Above each door of an outdoor equipment house is an insulated panel with two upright posts side by side at each end. One pattern must serve all. The outer one takes a joint strip, the inner one the bracket of the door's stay.

- It stands on a timber rail and reaches the wall's top, 382.7 mm higher. Skin to panel back is 38 mm.
- The two screw lines lie 39.3 and 115.3 mm from the panel's end, where a 1.3 mm metal edge is folded with a 4 mm inside radius.
- Screws of 5.5 mm, from its foot and centre line: stay bracket at 33 and 333 mm, three in each row, 16 mm apart; joint strip on the middle ones; roof clip at 283 mm; roof edge at 363 mm, 16.5 mm to the right seen from outside.
- In a gust of 20 m/s the open door loads its stay with 2.1 kN, outward or toward the room, 119 mm below the foot. The bracket's screws reach 29 mm in.
- 480 a year.

What loads this timber is the stay. Its bracket hangs below the foot. Pushed toward the room, it levers on the upper row of screws, so the lower row is pulled with 2.1 × 452 / 300 = 3.2 kN, or 1.05 kN a screw. Over 29 mm of a 5.5 mm thread that is 6.6 N per mm², which has to be tested in this wood.

I use planed cedar, 76 × 38 mm and 383 mm long. The 76 mm equals the distance between the two screw lines, so both timbers stand in contact and can be glued together. 

All holes are 3.7 mm pilots right through, drilled in a jig, because three screws only 16 mm apart could split undrilled timber. Every piece gets all eight holes, though none uses them all. That saves sorting outer from inner pieces.

The long edges are rounded to 5 mm to clear the skin's 4 mm fold.

The part in OpenSCAD (millimetres):

```openscad
// Header stud. Two stand at each end of a header: the outer takes the batten, the inner the stay's hanger and a screw of the fascia.
// Drawn lying down: its foot is at y = 0, its outer face at z = 0.

$fn = 96;

LENGTH = 3250;
WALL_H = 2430;
SKIN = 1.27;
FOAM = 38;
CORNER_LONG = 270;
CORNER_SHORT = 167;
OPENING_H = 1970;
JAMB_RIGHT = LENGTH - CORNER_LONG;
STUD_W = 76;
STUD_R = 5;
STUD_AT = SKIN + STUD_W / 2;
STUD_END = SKIN + STUD_W;
HEAD_SCREWS = [2080, 2380];
CLIP_ROWS = [2330, HEAD_SCREWS[1]];
SMALL_PILOT = 3.7;
STAY_FRAME = STUD_AT + STUD_W;
HANGER_ROW = [-16, 0, 16];
FASCIA_FIRST = CORNER_SHORT - STUD_AT;
LOW_PITCH = 241;
LOW_ROW = -20;
eps = 0.01;

LOW_SCREWS = [for (i = [0:6]) each [FASCIA_FIRST + i * LOW_PITCH, LENGTH - FASCIA_FIRST - i * LOW_PITCH]];
HANGER_SCREWS = [for (y = HEAD_SCREWS, x = HANGER_ROW) [x, y]];

foot = OPENING_H + STUD_END;
inner = JAMB_RIGHT - STAY_FRAME;

module rounded_rect(size, r) {
    offset(r = r)
        translate([r, r])
            square([size[0] - 2 * r, size[1] - 2 * r]);
}

// Holes through the stud, down from z = 0.
module drill(places, d, depth) {
    for (p = places)
        translate([p[0], p[1], -depth - eps])
            cylinder(d = d, h = depth + 2 * eps);
}

difference() {
    rotate([-90, 0, 0])
        linear_extrude(WALL_H - foot)
            translate([-STUD_W / 2, 0])
                rounded_rect([STUD_W, FOAM], STUD_R);

    translate([0, -foot, 0]) {
        drill(concat(HANGER_SCREWS, [[0, CLIP_ROWS[0]]]), SMALL_PILOT, FOAM);
        drill([for (x = LOW_SCREWS) if (abs(x - inner) < STUD_W / 2) [x - inner, WALL_H + LOW_ROW]], SMALL_PILOT, FOAM);
    }
}
```
